Design the front cover of a camera unit that sits between a robot's wrist and its gripper. Fitters take it off to reach the wiring. Heights count from the rim it seats on, positive toward the gripper; x runs from the tool axis to the camera.

- Outline at the rim: circles of radius 51.5 mm at x = 0 and 39 mm at x = 99, joined by tangents. The band below is open inside, set in 2.5 mm, and relies on the cover for centring.
- An 80 mm metal cup passes through at x = 0. A foam strip on it, 2 mm thick and to be squeezed to 1.4, lies from 5.5 to 8.5.
- The gripper's face is at 20; stay behind it.
- Camera at x = 99: 20 mm lens reaching 8, behind a glass disc 28 × 1.5 mm.
- Two M3 threaded posts at x = 62, y = ±34, tops at 0.
- Wires bow up to 7.
- Dust, splashes, people close by. 200 a year.

People work beside it, so the front edge gets a 10 mm radius. The cover is 14 mm high, which clears wires and lens and stays 6 mm behind the gripper's face. It is printed in PA12, since a mould would not pay at this number.

The front is 2.5 mm thick and the sides 4.5 mm, which leaves material behind the large radius. The side wall's inner part runs on as a lip, 2.5 mm past the rim, to centre the band.

Round the metal cup the opening is 82.8 mm, giving the foam its 1.4 mm. A collar inside deepens that edge to cover the strip's full width.

The rim is bedded on a bead of non-setting sealant all round, since two dry printed faces under two screws do not shut out dust and splashes. The cover still comes off for the wiring; the fitter then wipes both faces and lays a fresh bead.

Two solid bosses stand on the posts. The screws sink in 6.5 mm wells and clamp on 2.5 mm of plastic, so short screws do and no head stands out. The glass lies flush in a 1.5 mm recess, bonded on the ledge round a 22 mm opening.

The model, in OpenSCAD:

```openscad
// Head cap. The rim, from which the brief counts heights, lies at z = 32 here; +z points to the gripper.

$fn = 144;
eps = 0.01;

COVER_WALL = 2.5;
COVER_GAP = 0.3;
SCREW_CLEARANCE = 3.4;  // M3
RECESS_D = 6.5;
BOSS_D = 10;
GASKET_GAP = 1.4;
SKIRT_T = 3;
HEAD_R = 51.5;
BULGE_R = 39;
BULGE_X = 99;
HEAD_PLATE_Z = 12;
HEAD_CAP_Z = 32;
HEAD_FRONT = 46;
CAP_ROUND = 10;
CUP_D = 80;
CUP_H = 41;
LENS_D = 20;
PANE_D = 28;
PANE_T = 1.5;
CAP_STANDOFF = 20;
CAP_POSTS = [[62, 34], [62, -34]];

post_top = HEAD_PLATE_Z + CAP_STANDOFF;

// A cylinder from start to end along z.
module rod(diameter, start, end, at = [0, 0]) {
    translate([at[0], at[1], start])
        cylinder(d = diameter, h = end - start);
}

// Two circles of these radii along x, joined by their tangents.
module pear(big, small, apart) {
    hull() {
        circle(big);
        translate([apart, 0]) circle(small);
    }
}

module head_outline(inward = 0) {
    pear(HEAD_R - inward, BULGE_R - inward, BULGE_X);
}

// A disc with its top edge rounded.
module rounded_disc(radius, height, round_r, steps = 16) {
    rotate_extrude()
        polygon(concat(
            [[0, 0], [radius, 0]],
            [for (i = [0:steps])
                let (a = 90 * i / steps)
                [radius - round_r + round_r * cos(a), height - round_r + round_r * sin(a)]],
            [[0, height]]
        ));
}

// The head's outline from start to end, with its top edge rounded.
module rounded_head(start, end, round_r, inward = 0) {
    translate([0, 0, start])
        hull() {
            rounded_disc(HEAD_R - inward, end - start, round_r);
            translate([BULGE_X, 0, 0])
                rounded_disc(BULGE_R - inward, end - start, round_r);
        }
}

// Holes and recesses for a cover's screws; z is the face that the cover sits on.
module screw_recesses(z, points) {
    for (p = points) {
        rod(SCREW_CLEARANCE, z - eps, z + COVER_WALL + eps, at = p);
        rod(RECESS_D, z + COVER_WALL, z + COVER_WALL + 40, at = p);
    }
}

module room() {
    difference() {
        rounded_head(HEAD_CAP_Z - 3, HEAD_FRONT - COVER_WALL, CAP_ROUND - 4, COVER_WALL + 2);
        for (p = CAP_POSTS)
            rod(BOSS_D, post_top, HEAD_FRONT, at = p);
    }
}

module shell() {
    difference() {
        union() {
            // its rim is bedded on non-setting sealant, which is left undrawn
            rounded_head(HEAD_CAP_Z, HEAD_FRONT, CAP_ROUND);
            translate([0, 0, HEAD_CAP_Z - 2.5])
                linear_extrude(height = 2.5 + eps)
                    head_outline(COVER_WALL + 0.2);
        }
        room();
    }
}

module cap() {
    difference() {
        union() {
            shell();
            // a collar over the foam strip
            rod(CUP_D + 2 * (GASKET_GAP + COVER_WALL), CUP_H - SKIRT_T - 1, HEAD_FRONT - 2);
        }
        rod(CUP_D + 2 * GASKET_GAP, HEAD_FRONT - CAP_ROUND, HEAD_FRONT + eps);
        rod(LENS_D + 2, HEAD_FRONT - COVER_WALL - eps, HEAD_FRONT + eps, at = [BULGE_X, 0]);
        rod(PANE_D + COVER_GAP, HEAD_FRONT - PANE_T, HEAD_FRONT + eps, at = [BULGE_X, 0]);
        screw_recesses(post_top, CAP_POSTS);
    }
}

cap();
```
